- Lower body of a 94 kg outdoor robot; carries four wheel ends, battery and electronics. 200 a year.
- Datum: middle of the floor's underside; x along, y across, z up.
- Wheel ends at x ±172.5, z 65, seated on outer faces at y ±150. A 58 spigot passes through into a ring behind the wall, which centres it; six M6 on an 82 circle.
- Separate end panels close the ends at x ±300: a middle facet 152 wide inside, then 45 degree corner facets. A rim flange is welded on at z 228.
- Side walls: four motor drivers at x ±182, two M4 each at z 127 and 207; charging socket 30 at x 0, z 185 (-y); 80 mm fan grille at x 0, z 175 (+y).
- Floor units take fourteen M4 screws.
- Tyres start at y ±159.
- Each wheel: 700 N up, 54 outside the wall, and 160 N sideways at ground level.
- Rain and spray.

The body must be light, weldable to its end panels, and flat where the wheel ends seat. I use 5052 aluminium, 3 mm, laser-cut and bent twice into a U. Floor and both side walls are then one piece, with no seam at the loaded edges, for under 3 kg.

The bends have a 3 mm inside radius. The walls stand at y ±150, 9 mm inside the tyres, and are 452 long; beyond them the floor runs on to x ±300 with clipped corners, to meet the end panels.

The wheel-end holes are 58.4: the ring behind centres the spigot, so the sheet need not. Their lowest bolt holes start 26 above the underside, well clear of the bend, which ends at 6.

All holes for drivers, fan, socket and floor units are cut in the flat. The edges are brushed to 0.3 before bending, because hands reach in here. Powder coat follows welding, with the wheel-end seats masked.

The model, in build123d:

```python
"""Tub."""

import math
from functools import cache
from build123d import *

def ring(radius, count, start=0):
    """Places at even steps on a circle."""
    return [polar(radius, start + k * 360 / count) for k in range(count)]


def polar(radius, angle):
    return (radius * math.cos(math.radians(angle)), radius * math.sin(math.radians(angle)))


def corners(x, y):
    return [(x, y), (-x, y), (-x, -y), (x, -y)]


def both_sides(half):
    """An outline from its half on the +y side, which is listed counter-clockwise."""
    return [*half, *((x, -y) for x, y in reversed(half) if y)]


CLEAR = {3: 3.4, 4: 4.5, 5: 5.5, 6: 6.6, 8: 9}
AXLE_X = 172.5
AXLE_Z = 150
FLOOR_Z, TUB_T, TUB_H = 85, 3, 228
TUB_X, TUB_Y, TUB_SIDE = 300, 150, 226
TUB_CHAMFER = TUB_SIDE + TUB_Y - TUB_T  # x + y on the inside of the corner facets
SOCKET_Z, SOCKET_D = 270, 30
DRIVER_X, DRIVER_Z, DRIVER_SCREWS = 182, 252, [(0, 40), (0, -40)]
IMU_X, IMU_SCREWS = -150, [(0, 18), (0, -18)]
CONVERTER_AT, CONVERTER_SCREWS = (-250, 25), [(0, 45), (0, -45)]
RESERVE_AT, RESERVE_SCREWS = (-250, -54), [(27, 0), (-27, 0)]
CONTACTOR_X, CONTACTOR_Y, CONTACTOR_SCREWS = 242, 50, [(0, 27), (0, -27)]
CHOPPER_X, CHOPPER_SCREWS = 180, [(0, 45), (0, -45)]
PRECHARGE_SCREWS = [(14, 0), (-14, 0)]
FAN_Z = 260
FAN_HOLE = 76
FAN_SCREWS = corners(35.75, 35.75)
HOUSING_SCREWS = ring(41, 6)
POINT = 0.3  # length of a 118 degree drill point, in diameters


def section(profile):
    """A half section (r, z), to be revolved about z."""
    return Face(Wire.make_polygon([(r, 0, z) for r, z in profile]))


class Bore(BasePartObject):
    """A hole down from each place, plain or with a countersink (its diameter) or a counterbore (diameter, depth)."""

    def __init__(self, d, depth, sink=0, counterbore=None, point=False):
        mouth = [(sink / 2, 0), (d / 2, (d - sink) / 2)] if sink else [(d / 2, 0)]
        if counterbore:
            mouth = [(counterbore[0] / 2, 0), (counterbore[0] / 2, -counterbore[1]), (d / 2, -counterbore[1])]
        super().__init__(Solid.revolve(section([(0, 0), *mouth, (d / 2, -depth), (0, -depth - POINT * d * point)]), 360, Axis.Z), mode=Mode.SUBTRACT)


def fold(sheet, a, b, angle, t, radius=None):
    """Adds a bend of that inner radius, or of t, along the edge a-b of the sheet that lies on that plane, metal to the left of the edge.
    Gives the flange's plane: x along the edge from its middle toward a, y out of the bend."""
    start, end = sheet.from_local_coords(a), sheet.from_local_coords(b)
    edge, half = Plane((start + end) / 2, start - end, sheet.z_dir), (end - start).length / 2
    radius = radius or t
    centre = edge.from_local_coords((0, 0, t + radius if angle > 0 else -radius))
    axis = Axis(centre, edge.x_dir * math.copysign(1, angle))
    cut = Face(Wire.make_polygon([edge.from_local_coords((x, 0, z)) for x, z in ((-half, 0), (half, 0), (half, t), (-half, t))]))
    revolve(cut, axis, abs(angle))
    return Plane(centre + (edge.origin - centre).rotate(axis, abs(angle)), edge.x_dir, edge.z_dir.rotate(axis, abs(angle)))


def leg(sheet, width, length, t):
    """Adds a plain flange on the plane that fold gave."""
    extrude(sheet * Face.make_rect(width, length).moved(Location((0, length / 2))), t)


def facing(point, way, across=None):
    """A place whose z points that way."""
    return Plane(point, across, way).location if across else Plane(origin=point, z_dir=way).location


def wheel_frame(x, side, z=AXLE_Z):
    """On an axle's line at the middle of the robot: z outward, y up."""
    return facing((x, 0, z), (0, side, 0), (-side, 0, 0))


FLOOR_SCREWS = {"IMU": [(IMU_X + x, y) for x, y in IMU_SCREWS], "Converter": [(CONVERTER_AT[0] + x, CONVERTER_AT[1] + y) for x, y in CONVERTER_SCREWS],
                "Contactor": [(CONTACTOR_X + x, side * CONTACTOR_Y + y) for side in (-1, 1) for x, y in CONTACTOR_SCREWS], "Chopper": [(CHOPPER_X + x, y) for x, y in CHOPPER_SCREWS],
                "Precharge unit": [(CONTACTOR_X + x, y) for x, y in PRECHARGE_SCREWS], "Reserve battery": [(RESERVE_AT[0] + x, RESERVE_AT[1] + y) for x, y in RESERVE_SCREWS]}
AIRWAYS = INLET, OUTLET = [facing((TUB_X, 0, FAN_Z), (1, 0, 0), (0, 1, 0)), facing((0, TUB_Y, FAN_Z), (0, 1, 0), (-1, 0, 0))]  # z outward, y up
END_Y = TUB_CHAMFER - (TUB_X - TUB_T)  # half the width of an end's middle facet, inside


@cache
def make_tub():
    flat = TUB_Y - 2 * TUB_T
    half = [(TUB_X, END_Y + 1), (TUB_X + END_Y - flat + 2, flat - 1), (TUB_SIDE, flat - 1), (TUB_SIDE, flat)]
    with BuildPart() as tub:
        with BuildSketch():
            Polygon(*both_sides([*half, *((-x, y) for x, y in reversed(half))]), align=None)
            with Locations(*sum(FLOOR_SCREWS.values(), [])):
                Circle(CLEAR[4] / 2, mode=Mode.SUBTRACT)
        extrude(amount=TUB_T)
        for side in (1, -1):
            wall = fold(Plane.XY, (side * TUB_SIDE, side * flat), (-side * TUB_SIDE, side * flat), 90, TUB_T)
            leg(wall, 2 * TUB_SIDE, TUB_H - 2 * TUB_T, TUB_T)
            for end in (1, -1):
                with Locations(wheel_frame(end * AXLE_X, side, AXLE_Z - FLOOR_Z) * Pos(0, 0, TUB_Y)):
                    Bore(58.4, TUB_T)
                    with Locations(*HOUSING_SCREWS):
                        Bore(CLEAR[6], TUB_T)
                with Locations(wheel_frame(end * DRIVER_X, side, DRIVER_Z - FLOOR_Z) * Pos(0, 0, TUB_Y)), Locations(*DRIVER_SCREWS):
                    Bore(CLEAR[4], TUB_T)
        with Locations(facing((0, -TUB_Y, SOCKET_Z - FLOOR_Z), (0, -1, 0))):
            Bore(SOCKET_D + 0.4, TUB_T)
        with Locations(Pos(0, 0, -FLOOR_Z) * OUTLET):
            Bore(FAN_HOLE, TUB_T)
            with Locations(*FAN_SCREWS):
                Bore(CLEAR[4], TUB_T)
    return tub.part


result = make_tub()
```
